A small robot's cast base is hollow and open underneath. It holds a motor and 230 V wiring, and needs a lid that comes off for service.

Datum: the shoulder axis on the foot's underside, x to the rear.
- The lid lies in a milled recess 192 x 122 mm, 4 mm deep, corner radius 24 mm, centred at x = 40.
- The recess floor has six M3 threads: (-38.5, ±38.5), (45, ±54.5) and (112, ±54.5).
- The foot stands flat on a table, so nothing may come below it, screw heads included.
- Two motor leads rest on the lid; there is no other load.
- The lid must be earthed through its contact with the bare recess floor.
- Dry indoor use, 1,000 a year.

The lid carries almost nothing, so the table below it sets the thickness. An M3 button head is 1.65 mm high. With 1.5 mm sheet in the 4 mm recess, 2.5 mm remain, and the heads clear the table by 0.85 mm. Sheet of 2.5 mm would push them out.

I laser cut it from DC01 steel: a flat outline with six holes needs no tool of its own. Tumbling takes off the burrs. Zinc plating protects it and still conducts, so the screwed contact earths it; paint would insulate it.

The outline is 191 x 121 mm with 23.5 mm corners, which leaves 0.5 mm all round in the recess. The holes are 3.4 mm, and their play lets all six screws start.

CAD program (FreeCAD, mm):

```python
"""Bottom plate; z = 0 is its underside, which lies 2.5 above the foot's."""

import math
import FreeCAD as App
import Part
from FreeCAD import Vector


def polar(r, angle, about=(0, 0)):
    return (about[0] + r * math.cos(math.radians(angle)), about[1] + r * math.sin(math.radians(angle)))


def pairs(*points):
    """Each point and its twin across the centre line."""
    return [(x, side * y) for x, y in points for side in (1, -1)]


CLEAR = {3: 3.4, 4: 4.5, 5: 5.5, 6: 6.6, 8: 9}
BOTTOM_X = 40
BOTTOM_L = 192
BOTTOM_W = 122
BOTTOM_R = 24
BOTTOM_T = 1.5
BOTTOM_SCREWS = pairs(polar(54.5, 135), (45, 54.5), (112, 54.5))

length = BOTTOM_L - 1
width = BOTTOM_W - 1
plate = Part.makeBox(length, width, BOTTOM_T, Vector(BOTTOM_X - length / 2, -width / 2, 0))
corners = [e for e in plate.Edges if e.BoundBox.ZLength > BOTTOM_T / 2]
plate = plate.makeFillet(BOTTOM_R - 0.5, corners)

holes = [Part.makeCylinder(CLEAR[3] / 2, BOTTOM_T + 2, Vector(x, y, -1)) for x, y in BOTTOM_SCREWS]
result = plate.cut(holes)
Part.show(result)
```
